Behind the saddle of a bench grinder the dovetail way lies open to abrasive dust, and a cover is needed that rides with the saddle. Measured from the way's middle line and the top of its dovetail, the saddle's upright rear face has two M5 threads, 60 mm to each side and 13 mm up; the way is 178 mm wide, and the wall of a fixed column socket stands 175 mm to the left. By hand, the saddle's rear face moves between 70 and 240 mm ahead of the way's rear end, the base itself ends 26 mm behind the way, the loads are dust, the cover's own weight and at times the coiled mains cord, and we build 500 machines a year.

Dust should be caught and carried out, so this is an open tray. It is laser-cut from 1.5 mm DC01 steel, folded up on four sides, sealed at the corners and painted.

The tray is 258 x 132 x 18 mm. Its front wall screws to the saddle and holds the floor 2 mm above the dovetail. To the left it ends 4 mm from the socket, so it also catches dust over the deck; to the right it ends 2 mm short of the way's edge.

The length is a compromise. At 132 mm it leaves 240 - 132 = 108 mm of way open when the saddle is fully forward. A tray that covered everything would stand 240 - 70 - 26 = 144 mm out behind the base with the saddle in, against 36 mm now.

The upturned edges keep the dust in and stiffen the floor. The corners are notched and the walls stop just short of each other, so the sheet folds without welding. The notches leave a hole about 2 mm square in each corner of the floor, and if left open, the two on the right would let dust fall on the way. All four corners are therefore closed with paintable seam sealer before painting. It is laid from inside and wiped flush outside, because the front wall must lie flat on the saddle.

The part in FreeCAD (millimetres):

```python
"""Dust tray. Rides behind the saddle and keeps grit off the cross way. Origin: under the middle of its floor."""

import FreeCAD as App
import Part
from FreeCAD import Vector

BACK = Vector(0, 1, 0)
UP = Vector(0, 0, 1)
CLEAR = {3: 3.4, 4: 4.5, 5: 5.5, 6: 6.6, 8: 9, 10: 11, 12: 13, 16: 17}
SADDLE_L = 310
TRAY_X, TRAY_END, TRAY_Z, TRAY_H, TRAY_T, TRAY_SCREWS_X, TRAY_SCREW_Z = (-72, 186), 442, 119, 18, 1.5, (39, 159), 130
TRAY_RELIEF, TRAY_CORNER = 3.5, TRAY_T + 0.3


def row(count, pitch):
    """Evenly spaced places about zero."""
    return [(k - (count - 1) / 2) * pitch for k in range(count)]


def corners(width, depth):
    return [(x, y) for x in row(2, width) for y in row(2, depth)]


def trough(span, length, height, z, radius):
    """A block along y, centred in x and y, with its two long bottom edges rounded."""
    block = Part.makeBox(span, length, height, Vector(-span / 2, -length / 2, z))
    edges = [e for e in block.Edges if abs(e.CenterOfMass.z - z) < 0.01 and e.BoundBox.YLength > length / 2]
    return block.makeFillet(radius, edges)


def channel(span, length):
    """A bent sheet along y, open at the top and at both ends."""
    outside = trough(span, length, TRAY_H, 0, bend)
    inside = trough(span - 2 * TRAY_T, length, 2 * TRAY_H, TRAY_T, bend - TRAY_T)
    return outside.cut(inside)


width, depth, bend = TRAY_X[1] - TRAY_X[0], TRAY_END - SADDLE_L, 2 * TRAY_T

across = channel(width, depth - 2 * TRAY_CORNER)
along = channel(depth, width - 2 * TRAY_CORNER).rotated(Vector(0, 0, 0), UP, 90)
tray = across.fuse(along).removeSplitter()

# Notches for folding; seam sealer closes them before painting
for x, y in corners(width, depth):
    corner = Vector(x - TRAY_RELIEF, y - TRAY_RELIEF, -TRAY_RELIEF)
    tray = tray.cut(Part.makeBox(2 * TRAY_RELIEF, 2 * TRAY_RELIEF, 2 * TRAY_RELIEF, corner))

for x in TRAY_SCREWS_X:
    at = Vector(x - sum(TRAY_X) / 2, -depth / 2, TRAY_SCREW_Z - TRAY_Z)
    tray = tray.cut(Part.makeCylinder(CLEAR[5] / 2, TRAY_T, at, BACK))

result = tray.removeSplitter()
Part.show(result)
```
